Players swap the battery of a small soccer robot between halves, without tools, and this piece shuts the bay behind it. With the datum on the bay floor, in its middle and in the plane of the pack's rear end, the pack is 31 mm wide and 30 mm high; the 6 mm floor plate has a slot 15 mm wide that runs from 1.1 mm ahead of that plane to 1.5 mm behind it; and a fixed M3 thread faces backward 36 mm above the floor, in a sheet whose rear face lies in that same plane. In a backward fall the pack presses on the piece with about 45 N at half its height. Four a year.

To need only one fastener, the door is held at its foot by shape. A tab 12 mm wide drops 6 mm into the floor slot, and a thumb screw through a 3.2 mm hole holds the top. With the screw out, the door lifts clear of the slot and comes away.

It is a flat laser cutting of 1.52 mm 5052 sheet. The body is 32 mm wide, so it covers the pack's end, and its shoulders rest on the floor beside the tab. It ends 5 mm above the screw.

A window of 18 by 16 mm leaves 7 mm of sheet on each side. Held at floor and screw, the door sees 45 N × 15 × 21 / 36 = 394 N mm. The two strips beside the window then carry 73 MPa, well under the sheet's yield of about 193 MPa.

The model, in CadQuery:

```python
"""Battery door. Its tab stands in the floor plate, here called pelvis, and one thumb screw holds its top.

The bay floor is z = 42, and the pack's rear end y = 0; y points backward.
"""

import cadquery as cq

PANEL_T = 1.52  # 5052 sheet of panels and brackets
M3_CLEAR = 3.2
PELVIS_Z, PELVIS_T = 36, 6
PELVIS_TOP = PELVIS_Z + PELVIS_T
GATE_W = 32
DOOR_SCREW_Z = 78
DOOR_TAB = 12


def both_sides(half):
    """The corners of an outline that is symmetric about its upright axis."""
    return [*half, *[(-x, y) for x, y in reversed(half)]]


def between(x0, x1, y0, y1, r):
    return (
        cq.Workplane("XZ")
        .center((x0 + x1) / 2, (y0 + y1) / 2)
        .rect(x1 - x0, y1 - y0)
        .extrude(-PANEL_T)
        .edges("|Y")
        .fillet(r)
    )


def inner_corner(edge):
    """Whether an edge stands where the tab meets the door."""
    c = edge.Center()
    return abs(abs(c.x) - DOOR_TAB / 2) < 0.01 and abs(c.z - PELVIS_TOP) < 0.01


half = [(DOOR_TAB / 2, PELVIS_Z), (DOOR_TAB / 2, PELVIS_TOP), (GATE_W / 2, PELVIS_TOP), (GATE_W / 2, DOOR_SCREW_Z + 5)]
door = (
    cq.Workplane("XZ")
    .polyline(both_sides(half))
    .close()
    .extrude(-PANEL_T)
    .edges("|Y")
    .filter(lambda e: not inner_corner(e))
    .fillet(2)
)
screw_hole = cq.Workplane("XZ").center(0, DOOR_SCREW_Z).circle(M3_CLEAR / 2).extrude(-PANEL_T)
window = between(-9, 9, PELVIS_TOP + 7, DOOR_SCREW_Z - 13, 3)

result = door.cut(screw_hole).cut(window)
```
